- Purpose: gives more thread to a screw that holds a grapple's frame to its rotator.
- Datum: the screw's axis and the underside of the frame's top plate.
- Top plate: S355, 12 mm thick, tapped M16 on the same axis.
- Screw: M16 × 65, class 10.9; 43.4 mm of it is taken up above the top plate.
- Frame wall: its inner face is 11.3 mm from the axis, square to the top plate.
- Load: the screw's tightening force, plus about 20 kN when the grapple is pushed sideways. The screw should break before the thread strips.
- Mud and damp inside the frame.
- 800 a year.

A class 10.9 M16 breaks at 157 mm² × 1,040 MPa = 163 kN. In the 12 mm plate alone the thread would shear at roughly π × 16 × 0.875 × 12 × 0.6 × 470 MPa = 149 kN, so it would strip first. Another 8 mm raises that to about 248 kN, and the screw, which reaches 21.6 mm below the top plate's upper face, still fills the whole 20 mm.

The pad is therefore an 8 mm block of S355, laser-cut and welded under the plate. It measures 32 × 26 mm, with the hole off centre so that one long edge lies against the frame wall. That edge places the pad for welding. The thread is drilled and tapped through plate and pad together afterwards; two threads cut apart would not line up in pitch.

The model, in FreeCAD:

```python
"""Thread pad. Lies in the corner between frame top and side, which is toward +y.
The screw's axis is the z axis. The pad's lower face is at z = 0, and the underside of the top plate at z = 8."""

import FreeCAD as App
import Part
from FreeCAD import Vector
from math import cos, radians, sin


def polar(radius, angle, centre=(0, 0)):
    return (centre[0] + radius * cos(radians(angle)), centre[1] + radius * sin(radians(angle)))


M16 = (16, 2, 14)
LEAD_IN = 1
FRAME_W = 180
SIDE_T = 8
PAD_L, PAD_W, PAD_T = 32, 26, 8  # under the top, for the flange screws' threads
FLANGE_CIRCLE = 200
FLANGE_BOLTS = [polar(FLANGE_CIRCLE / 2, 45 + 90 * k) for k in range(4)]

y_max = FRAME_W / 2 - SIDE_T - FLANGE_BOLTS[0][1]
pad = Part.makeBox(PAD_L, PAD_W, PAD_T, Vector(-PAD_L / 2, y_max - PAD_W, 0))
pad = pad.makeFillet(LEAD_IN, [e for e in pad.Edges if e.BoundBox.ZLength > PAD_T / 2])

result = pad.cut(Part.makeCylinder(M16[0] / 2, PAD_T))
Part.show(result)
```
